Job: take the current from a moving contact's copper stem into a flexible braid, inside a sealed switchgear tank.

Datum: the stem's axis, which is level.

- The stem is 22 mm in diameter, with a flat on top 10 mm above the axis. The joint has the last 24 mm of it.
- The braid's end is a copper plate 24 x 50 x 6 mm, lying level with its underside 22 mm above the axis. It has two 9 mm holes, 18 mm either side of the axis.
- A lever below swings up to 17.5 mm under the axis.
- 630 A all the time; 20 kA for 4 s.
- It moves 9 mm with the stem, at about 1 m/s, 10,000 times, and must not work loose.
- It has to come off for service from above.
- 9,000 a year.

I want one block that grips the stem and seats the braid with the same screws. It is sawn 24 mm long from drawn bar of 50 x 38 mm section, so only bore, holes and slit remain to be cut. The top is 22 mm above the axis, where the braid lies, and the underside 16 mm below it, which leaves the lever 1.5 mm.

A 2 mm slit opens the 22 mm bore to one side. The M8 screw there closes it on the stem; the one on the solid side only holds the braid. Both pass 9 mm holes in the upper half and bite in 14 mm of thread below, so everything is done from above.

Soft copper would let the threads and the grip creep. CuCr1Zr is much harder and still conducts well.

CAD program (build123d, mm):

```python
"""Stem clamp. Slit at one side; its two screws also hold the braid."""

from build123d import *

SIDES = (-1, 1)
ORIGIN = (0, 0)
CLEAR = {4: 4.5, 5: 5.5, 6: 7, 8: 9, 10: 11}  # ISO 273 clearance holes
BUSHING_Z = 198
ROD_D = 20
PAD_T = 0.4 * ROD_D
POLE_Z = 180
STEM_D = 22
CLAMP_LONG = 24
CLAMP_WIDE = 50
CLAMP_UNDER = 16
CLAMP_SCREW_Y = 18
CLAMP_SLIT = 2
CLAMP_CORNER = 2
CLAMP_THREAD = 8
CLAMP_OVER = BUSHING_Z + PAD_T / 2 - POLE_Z


def holes(d, *places):
    with Locations(*(places or [ORIGIN])):
        Circle(d / 2, mode=Mode.SUBTRACT)


def rod(d, start, direction, length, mode=Mode.ADD):
    with Locations(Location(Plane(start, z_dir=direction))):
        Cylinder(d / 2, length, align=(Align.CENTER, Align.CENTER, Align.MIN), mode=mode)


def drill(d, start, direction, depth):
    rod(d, start, direction, depth, Mode.SUBTRACT)


UP = (0, 0, 1)
DOWN = (0, 0, -1)

with BuildPart() as part:
    with BuildSketch(Plane.YZ):
        with Locations((0, (CLAMP_OVER - CLAMP_UNDER) / 2)):
            RectangleRounded(CLAMP_WIDE, CLAMP_OVER + CLAMP_UNDER, CLAMP_CORNER)
        holes(STEM_D)
        Rectangle(CLAMP_WIDE, CLAMP_SLIT, align=(Align.MIN, Align.CENTER), mode=Mode.SUBTRACT)
    extrude(amount=CLAMP_LONG / 2, both=True)
    for s in SIDES:
        drill(CLEAR[CLAMP_THREAD], (0, s * CLAMP_SCREW_Y, -CLAMP_SLIT / 2), UP, CLAMP_OVER + CLAMP_SLIT)
        drill(CLAMP_THREAD, (0, s * CLAMP_SCREW_Y, 0), DOWN, CLAMP_UNDER)

result = part.part
```
